This plate closes the top of a robot's Z unit and carries its motor. x = 0 is the head's middle, y runs backwards, and the plate's underside is z = 0.

Under it, flush at z = 0, are a back plate (y −16 to −4, M4 threads at x = ±20, y = −10) and a bearing block (M4 at x = 4 and 35, y = −41 and −26). The block holds the ball screw's bearings at x = 19, y = −33: outer ring 22 mm, to be held down; a 16 mm locknut turns above it. Upward thrust reaches 850 N.

The NEMA 23 motor, 1 kg, hangs below with its shaft up at x = 0, y = 30.2: pilot 38.1, M4 holes on a 47.14 square. Its belt runs at z = 10 to 19 and needs ±1.5 mm of adjustment along y. A home sensor hangs at x = 22, y = −61.5, with M3 at x = 33.5, y = −65 and −58. Cables of 3 and 4 mm rise at the left rear; one goes down at the right rear, one at the sensor.

The cover's inside is x ±42.5, y −83.5 to 63.5. Make 300 a year.

One flat plate can tie the motor and the screw's bearing together, so the belt's pull takes a short way between them. I mill it from 8 mm 6061 plate, 84 × 138 mm, which leaves 0.5 mm to the cover at each side.

Over the bearing I cut a 19 mm hole. It clears the locknut by 1.5 mm all round and leaves a lip that covers the outer ring's last 1.5 mm. The 850 N of upward thrust goes through four M4 screws close around it, 213 N each. Two more screws hold the back plate. All six heads are sunk 4.2 mm, below the belt, with 3.8 mm of metal under them.

The motor's pilot and screws sit in slots 3 mm longer than wide, all along y. The pilot guides the motor while it is slid back to tighten the belt.

Three 10 mm holes with rubber sleeves take the cables, two at the rear corners and one over the sensor. The sensor's M3 threads go right through, so everything is cut from above in one set-up.

CAD program (FreeCAD, mm):

```python
"""Z top plate. Its underside is at z = 593 here, the height above the bench; x and y are the head's."""

import math
import FreeCAD as App
import Part
from FreeCAD import Vector

sheet_t = 1.5
clearances = {3: 3.4, 4: 4.5, 5: 5.5, 6: 6.6}
counterbores = {3: 6, 4: 8, 5: 10}
motor_screws, motor_pilot = 47.14, 38.1         # NEMA 23
sensor_screw_y = 11.5
sensor_screws = 7
head_w = 88
head_screw_y = -10
inside = head_w / 2 - sheet_t
z_back_zs = (354, 593)
z_top = z_back_zs[1]
z_top_t, z_top_ys, z_top_screw_xs = 8, (-78, 60), (-20, 20)
z_way_x, z_way_d = 35.5, 10
z_ways = {"cables": (-z_way_x, 48), "valves": (z_way_x, 48), "sensor": (22, -61.5)}
z_screw_x = 19
z_screw_y = -33
z_span = 66
z_motor_y = z_screw_y + math.sqrt(z_span**2 - z_screw_x**2)
z_motor_play = 3
fixed_bearing = (8, 12.5, 22, 7)
bearing_dowel_xs = (4, 35)
fixed_screw_ys = (-41, -26)
X, Y, Z = Vector(1, 0, 0), Vector(0, 1, 0), Vector(0, 0, 1)


def both(half, about=0):
    return about - half, about + half


def grid(xs, ys, zs):
    """Every point of these x, y and z; a single number stands for itself."""
    xs, ys, zs = ([v] if isinstance(v, (int, float)) else v for v in (xs, ys, zs))
    return [Vector(x, y, z) for x in xs for y in ys for z in zs]


def pins(spots, way, d, length):
    return [Part.makeCylinder(d / 2, length, s, way) for s in spots]


def counterbored(spots, way, size, depth, sink):
    return pins(spots, way, clearances[size], depth) + pins(spots, way, counterbores[size], sink)


z_motor = Vector(0, z_motor_y, z_top)
z_spindle = Vector(z_screw_x, z_screw_y, z_top)
z_sensor = App.Placement(Vector(*z_ways["sensor"], z_top), App.Rotation(Y, X, Z * -1, "ZXY"))
motor_holes = grid(both(motor_screws / 2), both(motor_screws / 2), 0)
sensor_holes = grid(both(sensor_screws / 2), sensor_screw_y, 0)
fixed_spots = grid(bearing_dowel_xs, fixed_screw_ys, z_top)
top_screw_spots = grid(z_top_screw_xs, head_screw_y, z_top) + fixed_spots


def z_motor_slots(spots, width):
    """The motor slides back in these to tension the belt."""
    r, half = width / 2, z_motor_play / 2
    slots = []
    for s in spots:
        c = z_motor + s
        right_front, right_back = c + Vector(r, -half, 0), c + Vector(r, half, 0)
        left_front, left_back = c + Vector(-r, -half, 0), c + Vector(-r, half, 0)
        outline = Part.Wire([
            Part.LineSegment(right_front, right_back).toShape(),
            Part.Arc(right_back, c + Vector(0, half + r, 0), left_back).toShape(),
            Part.LineSegment(left_back, left_front).toShape(),
            Part.Arc(left_front, c + Vector(0, -half - r, 0), right_front).toShape(),
        ])
        slots.append(Part.Face(outline).extrude(Z * z_top_t))
    return slots


z_pilot_slot, z_screw_slots = z_motor_slots([Vector()], motor_pilot + 0.1), z_motor_slots(motor_holes, clearances[4])


def make_z_top():
    """Carries the motor behind and the ball screw's fixed bearing in front, whose outer rings it holds down."""
    up, down = Z * z_top_t, Z * -1
    width = 2 * inside - 1
    top = Part.makeBox(width, z_top_ys[1] - z_top_ys[0], z_top_t, Vector(-width / 2, z_top_ys[0], z_top))
    corners = [e for e in top.Edges if e.BoundBox.ZLength > z_top_t / 2]
    top = top.makeFillet(3, corners)
    cuts = z_pilot_slot + z_screw_slots
    cuts += pins([z_spindle + up], down, fixed_bearing[2] - 3, z_top_t)
    cuts += pins([z_sensor.multVec(p) + up for p in sensor_holes], down, 3, z_top_t)
    cuts += counterbored([p + up for p in top_screw_spots], down, 4, z_top_t, 4.2)
    cuts += pins([Vector(*way, z_top + z_top_t) for way in z_ways.values()], down, z_way_d, z_top_t)
    for c in cuts:
        top = top.cut(c)
    return top


result = make_z_top()
Part.show(result)
```
